Design the base of a small six-axis arm: it carries the slewing joint and houses its motor. Datum: the floor on the slewing axis, y rearward, mm.

- Floor: four M10 on a 160 square.
- Reducer: 112 ring at z 158, twelve M5 on a 100 circle, screwed from below. A 144 body turns above z 173, a 12 pin at radius 80 above z 193, the shoulder above z 203.
- Motor, 60 square and 115 long, at y −54 under a plate at z 126: M5 at (±39, −56), (±55, −35).
- Stop post: 15 diameter at (−65, 47), gripped from z 115 to 165, replaceable.
- Connector panel at y 110: M4 at x ±51, z 25 and 141.
- Hatch at x 101: M4 at y ±38, z 21 and 118.
- Connector plate at z 46: M4 at (±51, 48).
- Harness clip at z 126: M4 at (−24, 58).
- Bottom plate: 194 diameter, four M3 on a 183 circle.

Loads: 230 N m tilting, 275 N m twisting, 18 kN on the post at z 197 in a crash. Indoors, 0 to 45 °C; 1,200 a year.

The base is a closed pot with a deck inside, so I cast it in A356 by gravity die round one sand core and mill the seats and joint faces. The wall is about 4.7 mm. Tilting stresses it very little: 230 N m / (π × 92² × 4.7 mm³) is about 2 MPa away from the openings. Casting and stiffness set the thickness, not strength.

Under the reducer the deck is 10 mm thick with a 112 mm seat, and is faced underneath for the reducer's screw heads. From there to the wall it is 6 mm thick. Posts with ribs to the wall hang down to z 126 for the motor plate, so the motor goes in from below.

The stop post has a 27 mm boss and a buttress to the wall. In a crash the pressure at the mouth of its 50 mm deep hole is 18,000 × (4 × 50 + 6 × 32) / (15 × 50²) = 188 MPa. That is near the casting's yield, so it must be tested. The hole is open below, and a drift reaches the post.

The foot is 202 mm wide, with 22 mm spot faces for the M10 washers, which are 20 mm across. A screw can sit 0.5 mm off centre in its 11 mm hole, and the washer another 0.25 mm on the screw. In a 20 mm spot face the washer could then ride on the rim; 22 mm leaves it 1 mm all round, which is enough for the 0.75 mm.

CAD program (build123d, mm):

```python
"""Base."""

from functools import cache
from math import acos, atan2, cos, hypot, pi, radians, sin, tan
from types import SimpleNamespace as Sizes
from build123d import *

ADD, CUT, KEEP = Mode.ADD, Mode.SUBTRACT, Mode.INTERSECT


def ring(pcd, count, first=0.0, centre=(0, 0)):
    """The places of a bolt circle."""
    turns = [radians(first + 360 * k / count) for k in range(count)]
    return [(centre[0] + pcd / 2 * cos(t), centre[1] + pcd / 2 * sin(t)) for t in turns]


def grid(us, vs):
    return [(u, v) for u in us for v in vs]


def shifted(at, places):
    return [(at[0] + u, at[1] + v) for u, v in places]


def toward(start, angle, length):
    return start[0] + length * cos(radians(angle)), start[1] + length * sin(radians(angle))


def corners(u0, v0, u1, v1, r):
    """The four corner circles of a rounded rectangle, anticlockwise."""
    return [(u1 - r, v0 + r, r), (u1 - r, v1 - r, r), (u0 + r, v1 - r, r), (u0 + r, v0 + r, r)]


def stadium(a, b, d):
    return [(*a, d / 2), (*b, d / 2)]


STOCK, WALL, DRAFT = 2, 4, tan(radians(1))  # of the castings
EDGE_R = 2.5  # on the castings' raw edges
LEAD_IN = 0.5
PITCH = {2.5: 0.45, 3: 0.5, 4: 0.7, 5: 0.8, 6: 1.0}
CLEAR = {2.5: 2.9, 3: 3.4, 4: 4.5, 5: 5.5}
POINT, JIG_POINT = (0.5 / tan(radians(angle / 2)) for angle in (140, 118))  # height of a drill's point by its diameter, on the mill and in the jig
SHAFT_STEP = 3
GEAR_1 = Sizes(size=32, ratio=50, d=142, pcd=132, screw=5, pilot=116, ring=17, sunk=5, grams=2700, out_d=112, out_pcd=100, out_screw=5, out=32, shaft=45, bore=36)
GEAR_2 = Sizes(size=32, ratio=100, d=110, pcd=102, screw=4, pilot=94, ring=10, sunk=4, grams=2400, out_d=86, out_pcd=77, out_screw=4, out=35, shaft=14, bore=0)
GEAR_3 = Sizes(size=20, ratio=100, d=90, pcd=84, screw=3, pilot=77, ring=13, sunk=3, grams=940, out_d=70, out_pcd=62, out_screw=3, out=24, shaft=14, bore=0)
GEAR_4 = Sizes(size=17, ratio=50, d=80, pcd=74, screw=3, pilot=80, ring=16, sunk=0, grams=660, out_d=60, out_pcd=52, out_screw=3, out=27, shaft=25, bore=19)
GEAR_5 = Sizes(size=20, ratio=50, d=70, pcd=64, screw=3, pilot=58, ring=10, sunk=4, grams=620, out_d=44, out_pcd=26, out_screw=4, out=17.5, shaft=8, bore=0)
GEAR_6 = Sizes(size=20, ratio=50, d=90, pcd=84, screw=3, pilot=60, ring=12, sunk=3.2, grams=540, out_d=68, out_pcd=61, out_screw=3, out=16, shaft=34, bore=27)
for gear, levels in ((GEAR_1, (-17, 0, 3, -55.5, 2, None)), (GEAR_2, (-7, 10, 10, 1, 23.5, 11)), (GEAR_3, (-7, 13, 13, -23, 28.5, 16)),
                     (GEAR_4, (-16, 0, 5, -26, 22, 6)), (GEAR_5, (-9, 10, 10, 1, 16.5, 10.5)), (GEAR_6, (-12, 0, 3, -15, 22, None))):
    gear.low, gear.high, gear.cover, gear.shaft_from, gear.shaft_to, gear.shoulder = levels
    gear.journal, gear.cup = gear.shaft + (SHAFT_STEP if gear.shoulder else 0), None
GEAR_2.cup, GEAR_5.cup = Sizes(r=40.5, floor=-14.5), Sizes(r=21, floor=-9.5)  # flat cup types, at other joints
POST = Sizes(d=15, grip=0.05, deep=50, root=165, waist=11, head=10, boss=27)
STOP_PIN, STOP_SLEEVE = (12, 50), (POST.head - 0.25, 13, 8)  # the sleeve is stretched over the post's head
FOOT, FOOT_R, FOOT_T, FOOT_HOLES = 101, 28, 16, grid((-80, 80), (-80, 80))  # four M10 on a 160 square
BASE_R, BASE_TOP_R, NECK_R, NECK_Z, BASE_H = 97, 93, 90.5, 189, 201
BOX_X = 58
BOX_Y = 110
BOX_Z = 150
PANEL_SCREWS = grid((-51, 51), (25, 141))
HATCH_Y, HATCH_Z, HATCH_SCREWS = 45, 126, grid((-38, 38), (21, 118))
HATCH_OPENING = corners(-33, 26, 33, 114, 8)
DECK_TOP, DECK_UNDER, J1_PLATE_Z, J1_STOP_R = 158, 148, 126, 80
J1_PLATE_SCREWS = grid((-39, 39), (-56,)) + grid((-55, 55), (-35,))
BASE_CLIP = (-24, 58)
JUNCTION_Y, JUNCTION_Z, JUNCTION_SCREWS = 48, 46, grid((-51, 51), (0,))  # the plate that carries the in-line connectors
BOTTOM_D, BOTTOM_RECESS, BOTTOM_SCREWS = 194, 4.5, ring(183, 4, 45)


def outline(circles, grow=0.0):
    """The face that a string wraps round circles (u, v, r), taken anticlockwise; a negative r is a hollow curve."""
    circles = [(u, v, r + grow) for u, v, r in circles]
    pairs = list(zip(circles, circles[1:] + circles[:1]))
    normals = [atan2(b[1] - a[1], b[0] - a[0]) - acos((a[2] - b[2]) / hypot(b[0] - a[0], b[1] - a[1])) for a, b in pairs]
    on = lambda c, t: (c[0] + c[2] * cos(t), c[1] + c[2] * sin(t))
    edges = []
    for (a, b), t, after in zip(pairs, normals, normals[1:] + normals[:1]):
        turn = (after - t) % (2 * pi) if b[2] > 0 else -((t - after) % (2 * pi))
        edges += [Edge.make_line(on(a, t), on(b, t)), Edge.make_three_point_arc(on(b, t), on(b, t + turn / 2), on(b, t + turn))]
    return Face(Wire(edges))


def polygon(points):
    return Face(Wire.make_polygon(points))


def plane_at(axis, level):
    """The sketch plane square to an axis; its two coordinates are the other axes, in the order x, y, z."""
    return {"X": Plane.YZ.offset(level), "Y": Plane.XZ.offset(-level), "Z": Plane.XY.offset(level)}[axis]


def point(axis, level, at=(0, 0)):
    return plane_at(axis, level).from_local_coords(tuple(at))


def direction(way):
    return {"X": Vector(1, 0, 0), "Y": Vector(0, 1, 0), "Z": Vector(0, 0, 1)}[way[-1]] * (-1 if way[0] == "-" else 1)


def section(axis, level, circles, grow=0.0):
    return plane_at(axis, level) * outline(circles, grow)


def pad(axis, start, end, face, mode=ADD):
    """Extrudes a sketch between two levels."""
    return extrude(plane_at(axis, start) * face, end - start, dir=direction(axis), mode=mode)


def drafted(axis, start, end, circles, mode=ADD):
    """The same, with a degree of draft from start to end."""
    return loft([section(axis, start, circles, DRAFT * abs(end - start)), section(axis, end, circles)], ruled=True, mode=mode)


def spun(axis, profile, at=(0, 0)):
    """A profile of (radius, level) as a solid of revolution."""
    return Solid.revolve(polygon([point(axis, level, (at[0] + r, at[1])) for r, level in profile]), 360, Axis(point(axis, 0, at), direction(axis)))


def turned(axis, profile, at=(0, 0), mode=ADD):
    """Revolves a profile of (radius, level)."""
    return revolve(polygon([point(axis, level, (at[0] + r, at[1])) for r, level in profile]), Axis(point(axis, 0, at), direction(axis)), mode=mode)


def rounds(axis, start, end, d, places=((0, 0),), mode=ADD):
    """Round bosses or holes between two levels."""
    add([Solid.make_cylinder(d / 2, abs(end - start), Plane(point(axis, min(start, end), at), z_dir=direction(axis))) for at in places], mode=mode)


def blend(part, shape, radius=EDGE_R, mode=ADD):
    """Adds a boss to the part being built, or cuts a gap from it, and rounds the edges where the two meet."""
    before = part.part
    add(shape, mode=mode)
    fillet(new_edges(before, shape, combined=part.part), radius)


def feature(kind, name, way, top, floor, d, at, **more):
    return Sizes(kind=kind, name=name, way=way, top=top, floor=floor, d=d, at=list(at), **more)


def faced(name, way, floor, box, stock=STOCK):
    return feature("face", name, way, floor + (stock + 1) * (-1 if way[0] == "-" else 1), floor, 0, [], box=box)


def recess(name, way, top, floor, d, at=((0, 0),), cored=0):
    return feature("recess", name, way, top, floor, d, at, cored=cored)


def seat(name, way, top, floor, d, at=((0, 0),), cored=0, through=False, lead_in=True):
    """An H7 bore with a lead-in."""
    return feature("seat", name, way, top, floor, d, at, cored=cored, through=through, lead_in=lead_in)


def back_faced(name, way, top, floor, d, hole, at=((0, 0),)):
    """A face for screw heads on the far side of a wall, cut through the hole in it."""
    return feature("back", name, way, top, floor, d, at, cored=hole)


def drilled(name, way, top, floor, d, at, through=True, tip=POINT):
    return feature("drill", name, way, top, floor, d, at, through=through, tip=tip)


def spot_faced(name, way, top, floor, d, at):
    return feature("spot", name, way, top, floor, d, at)


def tapped(name, way, top, floor, d, at, through=False):
    return feature("tap", name, way, top, floor, d, at, through=through, tip=POINT)


def reamed(name, way, top, floor, d, at, through=False):
    return feature("ream", name, way, top, floor, d, at, through=through, tip=POINT)


def slotted(name, way, top, floor, d, a, b):
    return feature("slot", name, way, top, floor, d, [a, b])


def grooved(name, way, top, floor, d, radius, start, end, at=(0, 0)):
    """An arc groove, anticlockwise from start to end."""
    return feature("arc", name, way, top, floor, d, [at], radius=radius, start=start, end=end)


def pilot_hole(f):
    """Diameter of the drill that goes first, and how far its full diameter goes past the floor."""
    if f.kind == "tap":
        return f.d - PITCH[f.d], 0 if f.through else 3 * PITCH[f.d]
    return (round(f.d - 0.2, 1), 0 if f.through else 1) if f.kind == "ream" else (f.d, 0)


def cutters(f):
    """What a machined feature takes away."""
    axis, down, r = f.way[-1], (1 if f.way[0] == "-" else -1), f.d / 2
    prism = lambda face: [Solid.extrude(plane_at(axis, f.top) * face, direction(axis) * (f.floor - f.top))]
    if f.kind == "face":
        u0, v0, u1, v1 = f.box
        return prism(polygon([(u0, v0), (u1, v0), (u1, v1), (u0, v1)]))
    if f.kind == "slot":
        return prism(outline(stadium(*f.at, f.d)))
    if f.kind == "arc":
        middle, on = (f.start + f.end) / 2, lambda angle, off: toward(f.at[0], angle, f.radius + off)
        arcs = [(on(f.start, r), on(middle, r), on(f.end, r)), (on(f.end, r), toward(on(f.end, 0), f.end + 90, r), on(f.end, -r)),
                (on(f.end, -r), on(middle, -r), on(f.start, -r)), (on(f.start, -r), toward(on(f.start, 0), f.start - 90, r), on(f.start, r))]
        return prism(Face(Wire([Edge.make_three_point_arc(*arc) for arc in arcs])))
    profile = [(0, f.top), (r, f.top), (r, f.floor)]
    if f.kind == "seat" and f.lead_in:
        profile[1:2] = [(r + LEAD_IN, f.top), (r, f.top + down * LEAD_IN)]
    if f.kind in ("tap", "ream", "drill") and not f.through:
        drill, past = pilot_hole(f)
        profile += [(drill / 2, f.floor), (drill / 2, f.floor + down * past)] * (past > 0) + [(0, f.floor + down * (past + f.tip * drill))]
    else:
        profile += [(0, f.floor)]
    return [spun(axis, profile, at) for at in f.at]


def machined(features, frame=Plane.XY):
    """Cuts the features: faces and bores first, then the small holes."""
    for small in (False, True):
        tools = [frame * tool for f in features if (f.kind in ("tap", "ream", "drill")) == small for tool in cutters(f)]
        if tools:
            add(tools, mode=CUT)


J1_STOP_AT, J1_GROOVE_Z = -36, BASE_H - STOP_SLEEVE[2]  # the shoulder's stop pin's angle about J1, and the floor of its way
J1_ANVIL = toward((0, 0), J1_STOP_AT + 180, J1_STOP_R)
J1_ANVIL_Z = POST.root - POST.deep
JUNCTION_PADS = shifted((0, JUNCTION_Y), JUNCTION_SCREWS)
BASE_TAPS = [tapped("accessory pad", "+Z", BOX_Z + 3, BOX_Z - 4, 4, grid((-45, 0, 45), (104.5,))), tapped("hatch screws", "+X", FOOT, FOOT - 7, 4, HATCH_SCREWS),
             tapped("panel screws", "+Y", BOX_Y, BOX_Y - 8, 4, PANEL_SCREWS)]


@cache
def base_skin():
    c = FOOT - FOOT_R
    with BuildPart() as foot:
        pad("Z", -STOCK, FOOT_T + 3, outline([(c, -c, FOOT_R), (c, c, FOOT_R), (0, c + 1.3, FOOT_R), (-c, c, FOOT_R), (-c, -c, FOOT_R), (0, -c - 1.3, FOOT_R)]))
        pad("Y", -110, 110, polygon([(-110, -5), (110, -5), (110, FOOT_T + 1 - 110 * DRAFT), (0, FOOT_T + 1), (-110, FOOT_T + 1 - 110 * DRAFT)]), KEEP)
        fillet([e for e in foot.edges() if e.bounding_box().min.Z > FOOT_T - 2 and e.bounding_box().size.Y < 2 * FOOT], EDGE_R)
    with BuildPart() as skin:
        turned("Z", [(0, 0), (BASE_R + 0.2, 0), (BASE_TOP_R + 0.3, NECK_Z - 2.5), (NECK_R, NECK_Z), (NECK_R, BASE_H + STOCK), (0, BASE_H + STOCK)])
        blend(skin, drafted("X", 60, FOOT, corners(-HATCH_Y, 5, HATCH_Y, HATCH_Z, 7), Mode.PRIVATE), 3)
        blend(skin, pad("Y", 40, BOX_Y, outline([(BOX_X - 7, 12, 7), (BOX_X - 7, BOX_Z - 7, 7), (0, BOX_Z - 6, 7), (7 - BOX_X, BOX_Z - 7, 7), (7 - BOX_X, 12, 7)]), Mode.PRIVATE), 3)
        add(foot.part)
        pad("Z", BOX_Z - 3, BOX_Z + 3, outline([(47, 102.5, 3), (47, BOX_Y - 3, 3), (-47, BOX_Y - 3, 3), (-47, 102.5, 3), (0, 101.5, 3)]))
    return skin.part


@cache
def base_room():
    under, top = DECK_UNDER - STOCK, DECK_TOP + 3
    with BuildPart() as room:
        turned("Z", [(0, -STOCK), (87, -STOCK), (87, 13), (92, 19), (89.5, 147), (86, 151), (63, 151), (59, under), (38, under), (38, top), (61, top), (65, 157),
                     (85, 157), (89, 161), (88.5, 182), (84, 189), (74.5, 189), (74.5, J1_GROOVE_Z + STOCK), (83.5, J1_GROOVE_Z + STOCK), (83.5, BASE_H + STOCK), (0, BASE_H + STOCK)])
        pad("Y", 50, BOX_Y - 9, outline(corners(WALL - BOX_X, 19, BOX_X - WALL, BOX_Z - 5, 5)))
        pad("Y", 50, BOX_Y, outline(corners(-46, 26, 46, 140, 4)))
        pad("X", 70, FOOT, outline(HATCH_OPENING))
        rounds("Z", J1_PLATE_Z - STOCK, 153, 11, [*J1_PLATE_SCREWS, BASE_CLIP], CUT)  # posts for the motor plate and the harness, each with a rib to the wall
        for x, y in (*J1_PLATE_SCREWS, BASE_CLIP):
            pad("Z", J1_PLATE_Z + 2, 153, outline(stadium((x, y), (1.4 * x, 1.4 * y), 4)), CUT)
        for x, y in JUNCTION_PADS:
            pad("Z", JUNCTION_Z - STOCK, JUNCTION_Z + 11, outline(stadium((x, y), (1.35 * x, 1.35 * y), 10)), CUT)
        add(cutters(grooved("room for the stop post to bend", "+Z", BASE_H, POST.root + STOCK, 14, J1_STOP_R - 1.5, J1_STOP_AT + 158, J1_STOP_AT + 202)))
        pad("Z", J1_ANVIL_Z - 5, POST.root + STOCK, outline([(*J1_ANVIL, POST.boss / 2), (*toward((0, 0), J1_STOP_AT + 180, 96), 16)]), CUT)  # buttress for the post
        rounds("Z", J1_ANVIL_Z - 5, POST.root + STOCK, POST.d - 2 * STOCK, [J1_ANVIL])  # cored through, so that a drift reaches the post
    return room.part


BASE_CUTS = [
    faced("underside", "-Z", 0, (-104, -104, 104, 114)),
    recess("bottom plate recess", "-Z", 0, BOTTOM_RECESS, BOTTOM_D + 1, cored=170),
    recess("posts", "-Z", J1_PLATE_Z - 3, J1_PLATE_Z, 13, [*J1_PLATE_SCREWS, BASE_CLIP]),
    recess("junction plate pads", "-Z", JUNCTION_Z - 3, JUNCTION_Z, 18, JUNCTION_PADS),
    tapped("junction plate screws", "-Z", JUNCTION_Z, JUNCTION_Z + 8, 4, JUNCTION_PADS),
    drilled("foot holes", "-Z", 0, FOOT_T + 1, 11, FOOT_HOLES),
    reamed("foot dowel holes", "-Z", 0, 8, 6, [(-60, 88), (60, -88)]),
    tapped("bottom plate screws", "-Z", BOTTOM_RECESS, BOTTOM_RECESS + 5, 3, BOTTOM_SCREWS),
    tapped("motor plate screws", "-Z", J1_PLATE_Z, J1_PLATE_Z + 10, 5, J1_PLATE_SCREWS),
    tapped("harness clip screw", "-Z", J1_PLATE_Z, J1_PLATE_Z + 9, 4, [BASE_CLIP]),
    faced("top", "+Z", BASE_H, (-92, -92, 92, 92)),
    seat("J1 gear seat", "+Z", DECK_TOP + 3, DECK_TOP, GEAR_1.out_d, cored=72),
    back_faced("deck underside", "+Z", DECK_UNDER, DECK_UNDER - 3, 111, 76),
    recess("way for the stop pin", "+Z", BASE_H, J1_GROOVE_Z, 2 * J1_STOP_R + STOP_PIN[0] + 1, cored=145),
    recess("room for the stop post", "+Z", BASE_H, POST.root, POST.d + 1, [J1_ANVIL]),
    reamed("stop post", "+Z", POST.root, J1_ANVIL_Z, POST.d, [J1_ANVIL]),
    slotted("J1 zero key slot", "+Z", BASE_H, BASE_H - 5, 6, (0, NECK_R + 1.5), (0, NECK_R + 4)),
    spot_faced("seats for the foot's washers", "+Z", FOOT_T + 1, FOOT_T - 2, 22, FOOT_HOLES),  # the 20 washers can sit 0.75 off centre
    drilled("J1 gear screws", "+Z", DECK_TOP, DECK_UNDER, CLEAR[5], ring(GEAR_1.out_pcd, 12, 15)),
]

with BuildPart() as base:
    add(base_skin())
    add(base_room(), mode=CUT)
    machined(BASE_CUTS + BASE_TAPS)

result = base.part
```
